A toy gearbox has a plain steel wire as its wheel axle, 1.2 mm in diameter and smooth at this place. Your part is fixed on it and does two jobs. It keeps a loose nylon gear in its place, and it stops the axle from sliding out through the end wall.

From the wall's inner face, the gear's thrust boss (2.4 mm across) begins 9.0 mm along the axle. Leave 0.2 mm at each end. The motor's pinion turns beside it, 6.75 mm away and 3.6 mm across.

When a child pushes a wheel on at the far end, the axle drives this part against the wall with about 18 N. If it creeps along the wire, it clamps the gear and the toy stops. It is fitted once, in our jig. 200,000 a year.

The worst fault is creep along a smooth wire, so the part grips over all the length it can get. The space of 9.0 mm less two gaps of 0.2 gives 8.6 mm. The bore is 1.17 mm, 0.03 tight on the axle, with a lead-in at one end. The push of 18 N over π × 1.2 × 8.4 = 32 mm² is 0.6 MPa of shear. I expect it to hold about 27 N at the loosest sizes, which is still to be tested.

Acetal is tough enough to stay stretched on the wire and slides well against the gear and the wall.

It is moulded, parted at its large end. A single core pin this thin and long would bend, so one comes from each half and they meet in the middle of the bore.

The body is 3.2 mm across at the wall and widens slightly for draft, with a step of 4.5 mm over the last 3.8 at the gear's end. Both clear the motor's pinion.

The model, in CadQuery:

```python
"""Axle hub, standing on its wall end: z = 0 lies 0.2 mm from the wall's inner face, and +z runs towards the gear.
Sizes named _X are places along the axle, counted from the middle of the gearbox."""

import math
import cadquery as cq

DRAFT = 1  # degrees, on faces along a mould's pull
WALL = 1.2
ON_STEEL = 0.03  # interference of a round bore on the axle or the motor's shaft
LEAD_IN = 0.3
FLOAT = 0.2  # between faces that run past each other
AXLE_D = 1.2
CASE_L = 44
FIRST_GEAR_L = 4
OUTPUT_GEAR_X = -7.6
FIRST_GEAR_X = OUTPUT_GEAR_X - FLOAT - FIRST_GEAR_L
HUB_X = -CASE_L / 2 + WALL + FLOAT
HUB_L = FIRST_GEAR_X - FLOAT - HUB_X
HUB_D, HUB_STEP_D, HUB_STEP_L = 3.5, 4.5, 3.8
SLOPE = math.tan(math.radians(DRAFT))

bore_r = (AXLE_D - ON_STEEL) / 2  # it grips the smooth wire from end to end
lead = min(LEAD_IN, bore_r / 3)

hub = (
    cq.Workplane("XZ")
    .polyline([
        (bore_r, 0),
        (HUB_D / 2 - HUB_L * SLOPE, 0),
        (HUB_D / 2 - HUB_STEP_L * SLOPE, HUB_L - HUB_STEP_L),
        (HUB_STEP_D / 2 - HUB_STEP_L * SLOPE, HUB_L - HUB_STEP_L),
        (HUB_STEP_D / 2, HUB_L),
        (bore_r + lead, HUB_L),
        (bore_r, HUB_L - lead),
    ])
    .close()
    .revolve(360, (0, 0, 0), (0, 1, 0))
    .edges("%CIRCLE")
    .edges(cq.selectors.RadiusNthSelector(-2))  # the step's lower rim
    .fillet(0.3)
)

result = hub
```
